Between an unmanned aircraft's pod and its right wing joint, a fairing must carry the wing's shape inward and house a tail boom's socket. Distances are out from the centre plane, and fore and aft from the main wing tube. The pod's flank lies about 120 mm out. The joint, at 320 mm, has a 245 mm chord starting 41 mm ahead, and a 10 mm metal rib fills its front part. A 25 mm tube passes at 0, in a 28 mm sleeve out to 170 mm, and a 12 mm tube 108 mm behind. The socket's axis is 288 mm out and 16.5 mm higher; its 25 mm body narrows to 16 mm, from 227 to 130 mm behind. A 5 mm metal rib takes the tail's load from it to the tubes. Wing leads pass 70 mm behind, and an air hose 22 mm ahead. The tail's 3 mm cable runs from the socket's front end into the pod. Air loads only remain, at up to 160 km/h in rain and sun; 24 a year.

So many tubes, leads and seats meet in this piece that any moulded version would need several cores. At 24 a year I print it in ASA, standing on its trailing edge, and paint it except where it is bonded.

The outside begins flush with the wing at a 245 mm chord and grows to about 325 mm along the pod's flank, where it is also about a third thicker for its chord. That softens the corner with the pod. An inner rim 8 mm wide gives the bond to the shell its area.

The boom's socket stands higher than the wing is thick, so a tapering blister covers it. I hollow the fairing to 1.6 mm walls but keep it solid round the socket and behind the small tube, where the epoxy has to hold the socket in line.

A slot takes the metal rib with 0.15 mm of glue on each face. The holes for the 25 and 12 mm tubes are 0.3 mm over size, and a 26 by 12 mm window passes the wing's leads.

The part in FreeCAD (millimetres):

```python
"""Root fairing right. x forward, y to the left, z up; the origin lies in the centre plane, 122 mm behind
the main wing tube's axis and 403.5 mm under it. The left fairing is built first, then mirrored."""

import math
import FreeCAD as App
import Part
from FreeCAD import Vector

BOND = 0.15
SEAM_Z = 385  # where the two shells meet
POD_DRAFT = 0.035
POD = [(-350, 69, 323, 492, 2.0, 2.0, 460, 45), (-190, 97, 295, 514, 2.3, 2.3, 492, 68), (0, 116, 274, 530, 2.6, 2.6, 521, 90),
       (200, 124, 262, 543, 2.8, 2.7, 543, 98), (400, 124, 261, 545, 2.8, 2.7, 545, 98), (600, 115, 270, 529, 2.7, 2.6, 529, 90),
       (780, 98, 286, 507, 2.5, 2.5, 507, 75), (930, 76, 305, 483, 2.3, 2.3, 483, 60), (1010, 69, 316, 466, 2.1, 2.1, 466, 55),
       (1075, 66, 319, 451, 2.0, 2.0, 451, 50)]
POD_STEP = 57
NOSE_SEAM = 937
NOSE_X, NOSE_R = POD[-1][:2]
SIDE_Y = 75
CAMBER, THICKNESS, UNDERSIDE, FLAT, HINGE = 0.029, 0.142, 0.243, 0.4, 0.72
TRAILING = 1.6  # thickness of the trailing edge
WING_Z, JOINT_Y = 398, 320
WING_ROOT_EDGE, WING_ROOT_CHORD = 163, 245
SPAR_X, SPAR_Z = 122, 5.5
CENTRE_TUBE = (25, 1.6, -JOINT_Y, JOINT_Y)
CENTRE_SLEEVE = (28, 1.3, -170, 170)  # doubles the tube through the pod
STUB_TUBE = (12, 1, SIDE_Y, 306)
STUB_TUBE_X = 14
HARNESS_X = 52
STUB_RIB_T, STUB_RIB_END = 10, -30
STUB = [(78, 232, -146, 1.5), (104, 214, -128, 1.42), (122, 198, -111, 1.33), (140, 186, -99, 1.22), (165, 177, -91, 1.12),
        (200, 171, -86, 1.05), (255, 166, -84, 1.01), (288, 164, -83, 1),
        *[(y, WING_ROOT_EDGE, WING_ROOT_EDGE - WING_ROOT_CHORD, 1) for y in (JOINT_Y - STUB_RIB_T, JOINT_Y)]]
STUB_WALL = 1.6
STUB_FLANGE = (8, 2)  # width and thickness of the rim that is bonded to the pod
PITOT_WINDOW = (144, 13)
BOOM_Y = 288
BOOM_Z = 420
SOCKET_MOUTH, SOCKET_COLLAR, SOCKET_L = -120, 15, 112
BOOM_LAND, BOOM_NOSE = (20, 46), (12, 98)  # diameter and reach of the two seats
BLISTER = [(-105, 439, 19), (-66, 437, 18), (-8, 432, 14), (35, 426, 9), (75, 416, 4)]  # x, top, half width
LATCH_TURN = 45
EYE_L, EYE_R, BOOM_RIB_T = 32, 10, 5  # the boom rib's eye round the socket's nose, and its web
SOCKET_FLAT = (EYE_R - BOOM_RIB_T - 0.05, 4)  # from the axis, and length: it lies on the web and clocks the socket
BOOM_RIB_TOP = [(-8, 26), (20, 17.8), (70, 22), (100, 21.5), (124, 19.2), (137, 14)]  # x, height over the chord line
JACK_BORE = 7


def sin(angle):
    return math.sin(math.radians(angle))


def cos(angle):
    return math.cos(math.radians(angle))


def rod(start, end, diameter):
    start, end = Vector(start), Vector(end)
    return Part.makeCylinder(diameter / 2, (end - start).Length, start, end - start)


def block(x, y, z):
    x, y, z = sorted(x), sorted(y), sorted(z)
    return Part.makeBox(x[1] - x[0], y[1] - y[0], z[1] - z[0], Vector(x[0], y[0], z[0]))


def polygon_face(points):
    return Part.Face(Part.makePolygon(points + points[:1]))


def spline(points):
    curve = Part.BSplineCurve()
    curve.interpolate(Points=points, Parameters=[float(k) for k in range(len(points))])
    return curve.toShape()


def loft(wires):
    return Part.makeLoft(wires, True, False, False, 8)


def turned(profile):
    """The profile (radius, z) turned about z."""
    return polygon_face([Vector(r, 0, z) for r, z in profile]).revolve(Vector(0, 0, 0), Vector(0, 0, 1), 360)


def pod_row(x):
    """The pod's sizes at x, on a fair curve through its rows, and on the nose ball beyond them."""
    if x > NOSE_X:
        r = math.sqrt(NOSE_R ** 2 - (x - NOSE_X) ** 2)
        return r, SEAM_Z - r, SEAM_Z + r, 2, 2, SEAM_Z + r, r / 2
    k = min(max(sum(x >= row[0] for row in POD) - 1, 0), len(POD) - 2)
    span = POD[k + 1][0] - POD[k][0]
    t = (x - POD[k][0]) / span

    def slope(i, column):
        (x0, a), (x1, b), (x2, c) = ((row[0], row[column]) for row in POD[min(max(i - 1, 0), len(POD) - 3):][:3])
        return (b - a) / (x1 - x0) + ((c - b) / (x2 - x1) - (b - a) / (x1 - x0)) / (x2 - x0) * (2 * POD[i][0] - x0 - x1)

    return [(1 + 2 * t) * (1 - t) ** 2 * POD[k][c] + t * (1 - t) ** 2 * span * slope(k, c) + t * t * (3 - 2 * t) * POD[k + 1][c]
            + t * t * (t - 1) * span * slope(k + 1, c) for c in range(1, len(POD[0]))]


def pod_skin(x, angle, side):
    """The outside at x, at an angle of 0 to 180 from the left seam, above (side 1) or below (-1)."""
    half, belly, top, above, below, shoulder, spine = pod_row(x)

    def reach(width, height, fullness):
        return (abs(cos(angle) / width) ** fullness + abs(sin(angle) / height) ** fullness) ** (-1 / fullness)

    if side < 0:
        r = reach(half, SEAM_Z - belly, below)
    else:
        rise = max(top - shoulder, 0)
        body, hump = reach(half, top - rise - SEAM_Z, above), reach(spine, top - SEAM_Z, above + rise / 35)
        r = (body + hump + math.hypot(body - hump, 0.2 * rise)) / 2
    draft = POD_DRAFT * min(max((NOSE_X - x) / (NOSE_X - NOSE_SEAM), 0), 1)
    return Vector(x, r * cos(angle) * (1 - draft * r * sin(angle) / half), SEAM_Z + side * r * sin(angle))


def pod_normal(x, angle, side):
    along = pod_skin(x + 0.5, angle, side) - pod_skin(x - 0.5, angle, side)
    across = pod_skin(x, min(angle + 0.5, 180), side) - pod_skin(x, max(angle - 0.5, 0), side)
    normal = along.cross(across)
    normal.normalize()
    return normal * -side


def pod_point(x, angle, side, depth=0):
    """As pod_skin, so deep under the outside."""
    side = 1 if angle in (0, 180) else side
    at = pod_skin(x, angle, side)
    if depth:
        n = pod_normal(x, angle, side)
        at = at - Vector(0, n.y, n.z) * (depth / (n.y ** 2 + n.z ** 2))
    return Vector(x, at.y, SEAM_Z) if angle in (0, 180) else Vector(x, at.y, at.z)


def pod_arch(x, side, depth):
    return spline([pod_point(x, 4.5 * k, side, depth) for k in range(41)])


def pod_stations(start, end):
    stations = range(POD[0][0], NOSE_X + 1, POD_STEP)
    return [x for x in stations if start - 1.6 * POD_STEP < x < end + 1.6 * POD_STEP]


def pod_whole(stations):
    """The solid through stations (x, depth)."""
    return loft([Part.Wire([pod_arch(x, 1, depth), pod_arch(x, -1, depth)]) for x, depth in stations])


def foil(u, side):
    """Height of the upper (1) or lower (-1) side over the chord line, at u of the chord."""
    if side > 0:
        half = 5 * THICKNESS * (0.2969 * math.sqrt(u) - 0.126 * u - 0.3516 * u ** 2 + 0.2843 * u ** 3 - 0.1015 * u ** 4)
        return half + CAMBER * (1 - ((u - FLAT) / (FLAT if u < FLAT else 1 - FLAT)) ** 2)
    bow = 1 / (8 * FLAT ** 1.5)
    rise = 1 / (2 * math.sqrt(FLAT)) + 2 * bow * FLAT
    line = -(math.sqrt(FLAT) + bow * FLAT ** 2 + (1 - FLAT) * rise)
    return -UNDERSIDE * (math.sqrt(u) + line * u + bow * u * u if u < FLAT else -(line + rise) * (1 - u))


def foil_point(edge, chord, u, side, depth=0, thick=1):
    """x, z on a section, so deep under its outside."""
    if u == 0:
        return Vector(edge - depth, 0, 0)
    if side > 0 and u > HINGE:
        start, end = foil_point(edge, chord, HINGE, 1, depth, thick), Vector(edge - chord, 0, TRAILING - depth)
        return start + (end - start) * ((u - HINGE) / (1 - HINGE))
    slope = (foil(u + 1e-5, side) - foil(u, side)) / 1e-5 * thick
    normal = Vector(slope, 0, 1)
    normal.normalize()
    return Vector(edge - u * chord, 0, foil(u, side) * chord * thick) - normal * (depth * side)


def foil_side(edge, chord, side, rear, depth=0, thick=1):
    """The edges of one side, from the nose to rear (in parts of the chord)."""
    curved = min(rear, HINGE) if side > 0 else FLAT
    points = [foil_point(edge, chord, curved * (k / 14) ** 2, side, depth, thick) for k in range(15)]
    straight = [Part.makeLine(points[-1], foil_point(edge, chord, rear, side, depth, thick))] if rear > curved else []
    return [spline(points), *straight]


def foil_wire(edge, chord, rear=1, depth=0, thick=1):
    upper, lower = (foil_side(edge, chord, side, rear, depth, thick) for side in (1, -1))
    end = Part.makeLine(*[foil_point(edge, chord, rear, side, depth, thick) for side in (1, -1)])
    return Part.Wire([*upper, end, *lower[::-1]])


def stub_body(depth, rear, rows=len(STUB)):
    return loft([foil_wire(edge, edge - end, rear, depth, thick).translated(Vector(0, y, WING_Z)) for y, edge, end, thick in STUB[:rows]])


EYE_X = (SOCKET_MOUTH + SOCKET_L - SOCKET_FLAT[1] - EYE_L, SOCKET_MOUTH + SOCKET_L - SOCKET_FLAT[1])
HARNESS_WINDOW = (26, 12)


def boom_rib_blank(grow):
    """About the boom's centre plane and the chord line, reaching down through the underside."""
    top = BOOM_Z - WING_Z + EYE_R
    outline = [(EYE_X[0], -20), (EYE_X[0], top), (EYE_X[1], top), (EYE_X[1], BOOM_RIB_TOP[0][1]), *BOOM_RIB_TOP, (BOOM_RIB_TOP[-1][0], -20)]
    face = polygon_face([Vector(x, -EYE_R - grow, z) for x, z in outline])
    return face.makeOffset2D(grow, 2).extrude(Vector(0, 2 * (EYE_R + grow), 0))


def boom_rib_body(grow):
    r, z = EYE_R + grow, BOOM_Z - WING_Z
    body = boom_rib_blank(grow)
    body = body.cut(block((EYE_X[1] + grow, 200), (-20, EYE_R - BOOM_RIB_T - grow), (-30, 50)))
    x = EYE_X[1] - grow
    arch = Part.Arc(Vector(x, r, z), Vector(x, 0, z + r), Vector(x, -r, z)).toShape()
    around = Part.makePolygon([Vector(x, -r, z), Vector(x, -2 * r, z), Vector(x, -2 * r, z + 2 * r),
                               Vector(x, 2 * r, z + 2 * r), Vector(x, 2 * r, z), Vector(x, r, z)])
    over_eye = Part.Face(Part.Wire([arch, *around.Edges])).extrude(Vector(-EYE_L - 1, 0, 0))
    return body.cut(over_eye).removeSplitter()


def blister_wire(x, top, half):
    centre = Vector(x + BOND, BOOM_Y, (top + WING_Z + 0.6) / 2)
    height = (top - WING_Z - 0.6) / 2
    return Part.Wire([Part.Ellipse(centre + Vector(0, 0, height), centre + Vector(0, -half, 0), centre).toShape()])


def make_root_fairing_left():
    z, rib_y, web_y = WING_Z + SPAR_Z, JOINT_Y - STUB_RIB_T, BOOM_Y + EYE_R - BOOM_RIB_T
    stations = pod_stations(STUB[0][2], STUB[0][1])

    rim = pod_whole([(x, -STUB_FLANGE[1]) for x in stations])
    rim = rim.cut(stub_body(STUB_FLANGE[0], 0.68, 5))

    room = stub_body(STUB_WALL, 0.92)
    room = room.cut(rim)
    room = room.cut(block((-200, 300), (rib_y - 2, 400), (0, 600)))
    room = room.cut(block((-200, STUB_TUBE_X), (BOOM_Y - 13, JOINT_Y), (0, 600)))  # solid under the boom socket
    room = room.cut(block((-200, BOOM_RIB_TOP[-1][0]), (web_y - STUB_WALL, web_y + BOOM_RIB_T + STUB_WALL), (0, 600)))  # walls of the boom rib's slot
    for x, d in ((SPAR_X, CENTRE_TUBE[0]), (STUB_TUBE_X, STUB_TUBE[0])):
        room = room.cut(block((x - d / 2 - 2, x + d / 2 + 2), (rib_y - 30, 400), (0, 600)))
    room = room.removeSplitter()

    part = stub_body(0, 1)
    part = part.fuse(loft([blister_wire(*row) for row in BLISTER])).removeSplitter()
    part = part.cut(room)
    part = part.cut(block((STUB_RIB_END - BOND, 200), (rib_y, 400), (0, 600)))
    part = part.cut(pod_whole([(x, -0.1) for x in stations]))
    part = part.cut(rod((SPAR_X, 0, z), (SPAR_X, CENTRE_SLEEVE[3] + 2, z), CENTRE_SLEEVE[0] + 1))
    part = part.cut(rod((SPAR_X, 200, z), (SPAR_X, JOINT_Y, z), CENTRE_TUBE[0] + 0.3))
    part = part.cut(rod((STUB_TUBE_X, 200, z), (STUB_TUBE_X, STUB_TUBE[3] + 0.5, z), STUB_TUBE[0] + 0.3))
    part = part.cut(block((HARNESS_X - HARNESS_WINDOW[0] / 2, HARNESS_X + HARNESS_WINDOW[0] / 2), (BOOM_Y, JOINT_Y),
                          (z - HARNESS_WINDOW[1] / 2, z + HARNESS_WINDOW[1] / 2)))
    part = part.cut(rod((PITOT_WINDOW[0], rib_y - 35, WING_Z + 2), (PITOT_WINDOW[0], JOINT_Y, WING_Z + 2), PITOT_WINDOW[1]))
    socket = turned([(0, SOCKET_COLLAR - 1), *[(r + BOND, h + BOND) for r, h in socket_outside()], (0, SOCKET_L + BOND)])
    part = part.cut(socket.transformed(SOCKET_AT.toMatrix()))
    part = part.cut(boom_rib_body(BOND).translated(Vector(0, BOOM_Y, WING_Z)))
    lead = SOCKET_AT.multVec(Vector(0, 0, SOCKET_L - 2))
    part = part.cut(rod(lead, lead + Vector(44, -2, -11), JACK_BORE))  # way of the tail's cable
    return part.removeSplitter()


SOCKET_AT = App.Placement(Vector(SOCKET_MOUTH, BOOM_Y, BOOM_Z),
                          App.Rotation(Vector(0, sin(LATCH_TURN), cos(LATCH_TURN)), Vector(0, -cos(LATCH_TURN), sin(LATCH_TURN)),
                                       Vector(1, 0, 0), "ZXY"))  # z into the socket, x up and outward


def socket_outside():
    body, nose = BOOM_LAND[0] / 2 + 2.5, BOOM_NOSE[0] / 2 + 2
    return [(body, SOCKET_COLLAR - 1), (body, BOOM_LAND[1] + 6), (nose, BOOM_LAND[1] + 14), (nose, SOCKET_L)]


piece = make_root_fairing_left()

result = piece.mirror(Vector(0, 0, 0), Vector(0, 1, 0))
Part.show(result)
```
